The heart of a strain wave gear is an oval plug that bends a thin ball bearing, and with it a toothed cup, as it spins. Measure from the plug's motor face.
- Bearing: 25 mm bore, 6 mm wide, from 0 to 6 mm, edge chamfers 0.3 mm. It must be bent by 0.35 mm out on one axis and 0.35 mm in on the other, as a cosine wave. It pushes toward the output with about 80 N.
- Hub journal: 15.84 mm. The plug has to float 0.08 mm each way on it.
- A 20 mm washer and a circlip 20.4 mm across hold the plug on the hub. They lie between 0.15 and 2.15 mm.
- Coupling disc: face at 8.05 mm, with two opposite lugs 4.48 mm wide and 1.8 mm high, from 9.8 to 12.8 mm radius.
- The mesh feels 0.01 mm of error in the oval. We have no cam grinder.
- Peak torque about 1 N m; 3,000 a year.

Accuracy of the oval rules this part. It is cut from tempered 42CrMo4 bar, which needs no hardening afterwards, and the oval is fine-milled as the last cut so that no later clamping marks it. The outline is a 25.02 mm circle bent by 0.35 mm, made of 24 tangent arcs. The wave is in the distance from the centre to the tangent, over the tangent's direction, and the arcs follow it within 0.001 mm. So the outline stays as long as the circle. Its plain radius lies up to 0.02 mm inside a cosine, halfway between the axes, so the oval must not be gauged against that. The circle is 0.02 mm larger across than the bearing's bore, which gives the bearing its grip.

A round shoulder, 26 mm across, takes the bearing's thrust. It stands 0.84 mm above the oval on the short axis but only 0.14 mm on the long one, less than the bearing's chamfer, so it bears near the short axis.

The bore is 16 mm for the float. A recess 22 mm across and 2.2 mm deep swallows washer and circlip, and leaves 1.16 mm of wall at the short axis. The lug slots are 4.5 mm wide, ground, and cut only through the 2 mm shoulder, so the bearing's seat stays whole.

CAD program (FreeCAD, mm):

```python
"""Cam. The oval plug of the wave generator, long axis along x. Origin: its face toward the motor."""

import math
import FreeCAD as App
import Part
from FreeCAD import Vector

SEAM_EDGE = 0.3  # chamfer at the seams and on pilots
FINE_EDGE = 0.2
CORNER_R = 0.2  # inside corners
MODULE = 0.35
WAVE = MODULE  # the oval stands out by this on its long axis and in on its short one
BEARING_BORE = 25
BEARING_W = 6
CAM_GRIP = 0.02  # the cam is larger than the bearing's bore by this; both are sorted in steps of 0.005
CAM_L, CAM_SHOULDER_D = 8, 26
CAM_RECESS_D, CAM_RECESS_DEPTH = 22, 2.2  # hides washer and circlip
CAM_SLOT_ANGLE = -45  # from the long axis
OVAL_ARCS = 24  # the distance from centre to tangent is a cosine wave over the tangent's direction, which so many arcs follow within 0.001
OVAL_STEP = 360 / OVAL_ARCS
FLOAT_BORE = 16
SLOT_W = 4.5
SLIDER_D = 30
Z_AXIS = Vector(0, 0, 1)


def polar(radius, angle):
    return Vector(radius * math.cos(math.radians(angle)), radius * math.sin(math.radians(angle)), 0)


def evenly(count):
    return [k * 360 / count for k in range(count)]


def oval_arcs(d):
    """Centre, radius and middle angle of the arcs that a circle of diameter d is bent into; the long axis is x."""
    step, angles = math.radians(OVAL_STEP), evenly(OVAL_ARCS)
    radii = [d / 2 - 3 * WAVE * step / math.sin(step) * math.cos(math.radians(2 * angle)) for angle in angles]
    centres = [Vector(0, 0, 0)]
    for angle, radius, next_radius in zip(angles, radii, radii[1:]):
        centres.append(centres[-1] + polar(radius - next_radius, angle + OVAL_STEP / 2))
    middle = centres[OVAL_ARCS // 2] * 0.5
    return [(centre - middle, radius, angle) for centre, radius, angle in zip(centres, radii, angles)]


def oval(d):
    edges = []
    for centre, radius, angle in oval_arcs(d):
        start, middle, end = [centre + polar(radius, angle + turn) for turn in (-OVAL_STEP / 2, 0, OVAL_STEP / 2)]
        edges.append(Part.Arc(start, middle, end).toShape())
    return Part.Face(Part.Wire(edges))


seat = oval(BEARING_BORE + CAM_GRIP).extrude(Vector(0, 0, BEARING_W))
seat = seat.makeChamfer(SEAM_EDGE, [e for e in seat.Edges if e.BoundBox.ZMax < 0.01])

shoulder = Part.makeCylinder(CAM_SHOULDER_D / 2, CAM_L - BEARING_W, Vector(0, 0, BEARING_W))
shoulder = shoulder.makeChamfer(FINE_EDGE, [e for e in shoulder.Edges if e.BoundBox.ZMin > CAM_L - 0.01])

# recess and bore, with the chamfers at the bore's mouths
recess_r, bore_r = CAM_RECESS_D / 2, FLOAT_BORE / 2
arc_centre = Vector(recess_r - CORNER_R, 0, CAM_RECESS_DEPTH - CORNER_R)
arc_start = arc_centre + Vector(CORNER_R, 0, 0)
arc_middle = arc_centre + Vector(CORNER_R * math.sqrt(0.5), 0, CORNER_R * math.sqrt(0.5))
arc_end = arc_centre + Vector(0, 0, CORNER_R)
outline = Part.makePolygon([
    arc_end,
    Vector(bore_r + SEAM_EDGE, 0, CAM_RECESS_DEPTH),
    Vector(bore_r, 0, CAM_RECESS_DEPTH + SEAM_EDGE),
    Vector(bore_r, 0, CAM_L - SEAM_EDGE),
    Vector(bore_r + SEAM_EDGE, 0, CAM_L),
    Vector(0, 0, CAM_L),
    Vector(0, 0, 0),
    Vector(recess_r, 0, 0),
    arc_start,
])
corner = Part.Arc(arc_start, arc_middle, arc_end).toShape()
bore = Part.Face(Part.Wire(outline.Edges + [corner])).revolve(Vector(0, 0, 0), Z_AXIS, 360)

slot = Part.makeBox(SLIDER_D, SLOT_W, CAM_L - BEARING_W, Vector(-SLIDER_D / 2, -SLOT_W / 2, BEARING_W))

# the round pieces turn with the slot, so that their seam lines fall into it
for piece in (shoulder, bore, slot):
    piece.rotate(Vector(0, 0, 0), Z_AXIS, CAM_SLOT_ANGLE)

cam = seat.fuse(shoulder).removeSplitter()
cam = cam.cut(bore).cut(slot).removeSplitter()

result = cam
Part.show(result)
```
